This worm lifts the shoulder of a vehicle-mounted arm. Measured along its axis from the point nearest the wheel's axis, it meets a bronze wheel of 20 teeth, module 3, made for a one-start right-hand worm on 43 mm centres and throated to a radius of 33 mm. Two taper roller bearings of 15 mm bore, with inner rings 11 mm wide, have their inner faces at ±23.5 mm. At the drive end a 24 mm coupling disc begins at 41.5 mm; its cross slot is 6 mm wide and 6.5 mm deep, and must be free to slide. The wheel delivers 154 N m, briefly 185 N m, which pushes 6.2 kN along the worm for a drive torque of 21.5 N m. It runs in grease, enters through a 35 mm bore, and three are needed a year.

The centres settle the pitch diameter: 2 × 43 − 60 = 26 mm. The outside is then 32 mm, which passes the 35 mm bore.

The thread slides under high pressure against bronze, so I turn the worm from 42CrMo4, cut the thread with a form tool, then harden and polish it. The threaded part is 40 mm long, with ends bevelled down to the root so that no feather edge is left. On the pitch line 32.5 mm remains, against the 27.5 mm over which the throated wheel can touch in its middle plane.

Beside the thread the shaft drops to 18.5 mm, just under the root, so the tool runs out freely. Those steps end in shoulders at ±23.5 mm, which pass the thrust to the bearings.

The drive end is milled to a tongue 5.88 mm thick, the weakest section: 21,500 / (0.26 × 15 × 5.88²) = 160 MPa in torsion. Its 0.12 mm of play lets the disc slide, and 0.2 mm is left at the slot's floor.

CAD program (build123d, mm):

```python
"""Shoulder worm."""

import math
from typing import NamedTuple
from build123d import *

LEAD_IN = 0.5
RAMP = 15
CONE_WIDTH = 11


class Round(NamedTuple):
    """A turned piece along z. Each step is (diameter, z at which it ends[, its own bevel]), a bore of 0 is solid, a groove is (diameter, z, width)."""
    start: float
    outside: list
    inside: list = []
    grooves: list = []
    lead: float = LEAD_IN


class Worm(NamedTuple):
    module: float
    d: float
    length: float


def worm_step(worm):
    """The threaded step of a worm, bevelled to its root so that the thread ends in no feather edge."""
    return worm.d + 2 * worm.module, worm.length / 2, 2.25 * worm.module


SHOULDER_WORM = Worm(3, 26, 40)
WORM_SHOULDER = 23.5
DOG, DOG_DEPTH, DOG_PLAY, DOG_FIT = 6, 6.5, 0.2, 0.12  # the Oldham coupling's slots, and its tongues' play along and across them
COUPLING_DISC = Round(41.5, [(24, 56.3)])
SHOULDER_WORM_BLANK = Round(-WORM_SHOULDER - CONE_WIDTH, [(15, -WORM_SHOULDER), (18.5, -SHOULDER_WORM.length / 2), worm_step(SHOULDER_WORM), (18.5, WORM_SHOULDER),
                                                          (15, COUPLING_DISC.start + DOG_DEPTH - DOG_PLAY)], lead=0.3)


def stepped(start, steps, lead, inside=False):
    """The outline (r, z) of turned steps, with a lead-in on each corner that stands out; a low step in a bore is a ramp."""
    points, z0, out = [], start, -1 if inside else 1
    for k, (d, z1, *bevel) in enumerate(steps):
        for z, way, other in ((z0, 1, k - 1), (z1, -1, k + 1)):
            rise = round(out * (d - steps[other][0]) / 2, 3) if 0 <= other < len(steps) else math.inf
            if inside and 0.1 < rise <= 0.4:
                points.append((d / 2, z + way * rise / math.tan(math.radians(RAMP))))
                continue
            c = bevel[0] if bevel else min(lead, rise / 2, (z1 - z0) / 3) if d and rise > 0.4 else 0
            points += [(d / 2 - out * c, z), (d / 2, z + way * c)][::way] if c else [(d / 2, z)]
        z0 = z1
    return list(dict.fromkeys(points))


def half_section(piece):
    with BuildSketch(Plane.XZ) as section:
        bore = piece.inside or [(0, piece.outside[-1][1])]
        Polygon(*stepped(piece.start, piece.outside, piece.lead), *stepped(piece.start, bore, piece.lead, True)[::-1], align=None)
        for d, z, width in piece.grooves:
            with Locations((d / 2, z)):
                Rectangle(5, width, align=Align.MIN, mode=Mode.SUBTRACT)
    return section.sketch


def groove_width(worm, r):
    """The width of a worm's groove at a radius: half the lead on the pitch line, flanks of 20 degrees."""
    return math.pi * worm.module / 2 + 2 * (r - worm.d / 2) * math.tan(math.radians(20))


def worm_grooves(worm):
    """A right-handed groove, one solid a turn, which crosses +x at z = 0."""
    lead, root, over = math.pi * worm.module, worm.d / 2 - 1.25 * worm.module + 0.05, worm.d / 2 + worm.module + 0.3
    corners = [(r, 0, side * groove_width(worm, r) / 2) for r, side in ((root, -1), (over, -1), (over, 1), (root, 1))]
    turn = Solid.sweep(Face(Wire.make_polygon(corners)), Edge.make_helix(lead, lead, worm.d / 2), is_frenet=True)
    turns = math.ceil(worm.length / 2 / lead + 0.4)
    return [Pos(0, 0, k * lead) * turn for k in range(-turns, turns)]


def tongue(width, root, way, angle=0):
    """Cuts away both sides of a shaft's end from root on, up (way 1) or down (-1), and leaves a tongue along x or at that angle."""
    with PolarLocations(width / 2, 2, angle + 90):
        with Locations((0, 0, root)):
            Box(20, 40, 20, align=(Align.MIN, Align.CENTER, Align.MIN if way > 0 else Align.MAX), mode=Mode.SUBTRACT)


with BuildPart() as worm:
    revolve(half_section(SHOULDER_WORM_BLANK), Axis.Z)
    for groove in worm_grooves(SHOULDER_WORM):
        add(groove, mode=Mode.SUBTRACT)
    tongue(DOG - DOG_FIT, COUPLING_DISC.start - DOG_PLAY, 1)

result = worm.part
```
